Across the front of a 960 wide cabinet, below two filter caps, runs a shelf on which a technician rests a cap or leans a hand, 300 N at mid-span; it also shelters a sensor lead that crosses the cabinet. Two brackets carry it, with faces at 922.5 above the ground and M6 nuts 78 behind the cabinet's front, 72 from each side; the brackets reach 88 in from each side and lie between 67 and 117 behind the front. The door's lining comes to 22 behind the front, the filter clamps start 103 behind it and their lower jaws swing down to 894 above the ground as they open, the posts' inner edges are 56 from each side, and a withdrawn cap passes at 941; the yearly need is 200, in damp air.

I make it a channel, open downward, from 2.5 galvanised sheet: laser-cut, folded and screwed down, with no weld to harm the zinc. The flat top takes the cap, and the hollow below hides the lead. With nothing to hold it up in there the lead would hang out, so the front flange has four 5 holes for cable ties, 12 below the top, at 180, 380, 580 and 780 from one side. Each tie goes through its hole, round the lead and under the flange's lower edge.

It is 65 wide, from 32 to 97 behind the front. That is 10 clear of the door lining and 6 clear of the clamps, whose lower jaws pass behind it as they open. Slack of 0.3 at the shelf's screws, 0.3 at the brackets' and 0.5 in the folds can use up 1.1 of that. A rear flange at 102 would be only 1 clear, and a jaw could then catch on the shelf. Its top is at 925, so a withdrawn cap passes 16 above it.

The flanges are 23 deep. With 300 N in the middle of the 816 between screws, the moment is 61 N m and the stress about 88 MPa; a flat strip would sag. At the nearest tie holes, 100 from the middle, the moment is 46 N m and the stress about 71 MPa.

The front flange runs nearly the full width, 2 short of each post edge. The rear flange would cut into the brackets, so it starts 100 from each side, 12 past them. Two 6.6 holes take the M6 screws.

The part in CadQuery (millimetres):

```python
"""Shelf, placed as in the cabinet: x runs from the rear to the front at 1200, y from one side to the other, z up from the ground."""

import math

import cadquery as cq

DEPTH = 1200
WIDTH = 960
JAMB_Y = 56
LIP_SCREW_X = 106
CLEAR6 = 6.6
RAIL_T = 2.5
SHELF_X = (1103, 1168)  # the rear is 6 clear of the filter clamps, whose lower jaws open behind it
SHELF_Z = 925
SHELF_H = 23
SHELF_SCREW_Y = 72
BRACKET_HOLE = 14
TIE_Y, TIE_DROP, TIE_HOLE = (180, 380, 580, 780), 12, 5  # cable ties hold the sensor lead to the front flange
SHELF_SCREWS = [(DEPTH - LIP_SCREW_X + 2 * BRACKET_HOLE, y, SHELF_Z) for y in (SHELF_SCREW_Y, WIDTH - SHELF_SCREW_Y)]


def folded(x, end, t, span):
    """Sheet folded square along y: a lip down at x, and a top flange from x to end."""
    inner_x = x + math.copysign(t, end - x)
    bottom, inner_z = SHELF_Z - SHELF_H, SHELF_Z - t
    mid_y = sum(span) / 2
    return (
        cq.Workplane("XZ", origin=(0, max(span), 0))
        .polyline([(x, bottom), (x, SHELF_Z), (end, SHELF_Z), (end, inner_z), (inner_x, inner_z), (inner_x, bottom)])
        .close()
        .extrude(max(span) - min(span))
        .edges(cq.selectors.NearestToPointSelector((inner_x, mid_y, inner_z)))
        .fillet(t)
        .edges(cq.selectors.NearestToPointSelector((x, mid_y, SHELF_Z)))
        .fillet(2 * t)
    )


front = folded(SHELF_X[1], SHELF_X[0] + 2 * RAIL_T, RAIL_T, (JAMB_Y + 2, WIDTH - JAMB_Y - 2))
back = folded(SHELF_X[0], SHELF_X[0] + 10, RAIL_T, (100, WIDTH - 100))
holes = cq.Workplane("XY").pushPoints(SHELF_SCREWS).circle(CLEAR6 / 2).extrude(8, both=True)

tie_holes = cq.Workplane("YZ", origin=(SHELF_X[1], 0, 0)).pushPoints([(y, SHELF_Z - TIE_DROP) for y in TIE_Y]).circle(TIE_HOLE / 2).extrude(8, both=True)

result = front.union(back).cut(holes).cut(tie_holes)
```
